Under a toy robot's nose a small wheel rolls both ways and swivels by 32° at each reversal, and its grip on smooth indoor floors is what turns the axle that steers it. The tyre goes on a plastic rim 26 mm across and 4.5 mm wide, with a ridge round its middle, 0.6 mm high, 1 mm wide at the top and 1.8 mm at its foot. The axle is 16 mm above the ground, the slot round the wheel is 8.7 by 35 mm, swept through the same 32° so that the wheel can swing in it, and the tyre carries about 3.5 N in play and 49 N when a child leans on the robot. The customer takes 100,000 robots a year, with one such wheel each.

Grip comes first, so the tyre is natural rubber, pressed and cured in a mould that parts round the tread. It is 32 mm across to suit the axle's height, and 5.5 mm wide, which leaves room in the slot.

It needs no glue. The bore is moulded 3% under the rim's size, 25.2 mm, so the tyre is stretched on and holds itself. A groove inside, 0.1 mm wider than the ridge, keeps it from walking off sideways when the wheel swivels. Stretched, it grows to about 32.6 mm, still clear of the slot.

The shoulders are rounded to 2.4 mm, which leaves only 0.7 mm of flat tread. The wheel then pivots on a narrow patch and scrubs little as it swings.

CAD program (build123d, mm):

```python
"""Steering tyre."""

import math
from build123d import *

TYRE_STRETCH = 0.03  # of the rim's diameter
STEER_D = 32
STEER_W = 5.5
STEER_RIM_D = 26


def polar(r, degrees, about=(0, 0)):
    return about[0] + r * math.cos(math.radians(degrees)), about[1] + r * math.sin(math.radians(degrees))


def outline(plane, points):
    """A sketch through corners (x, y) or (x, y, radius)."""
    with BuildSketch(plane) as sketch:
        add(Face(Wire.make_polygon([p[:2] for p in points])))
        rounded = [p for p in points if len(p) > 2 and p[2]]
        for r in sorted({p[2] for p in rounded}):
            fillet([v for v in sketch.vertices() if any(p[2] == r and math.dist(p[:2], (v.X, v.Y)) < 1e-4 for p in rounded)], r)
    return sketch.sketch


def turned(plane, profile, at=(0, 0), start=0, arc=360):
    """A profile (radius, height) revolved about the plane's normal."""
    origin = plane.from_local_coords(at)
    out = plane.from_local_coords(polar(1, start, at)) - origin
    with BuildPart() as feature:
        revolve(outline(Plane(origin, x_dir=out, z_dir=out.cross(plane.z_dir)), profile), Axis(origin, plane.z_dir), arc)
    return feature.part


d = STEER_D
rim_d = STEER_RIM_D
width = STEER_W
shoulder = 2.4

r, w = rim_d / 2 * (1 - TYRE_STRETCH), width / 2
half = [(r + 0.6, 0.55), (r, 0.95), (r, w), (d / 2, w, shoulder)]

result = turned(Plane.XY, half + [(p[0], -p[1], *p[2:]) for p in half[::-1]])
```
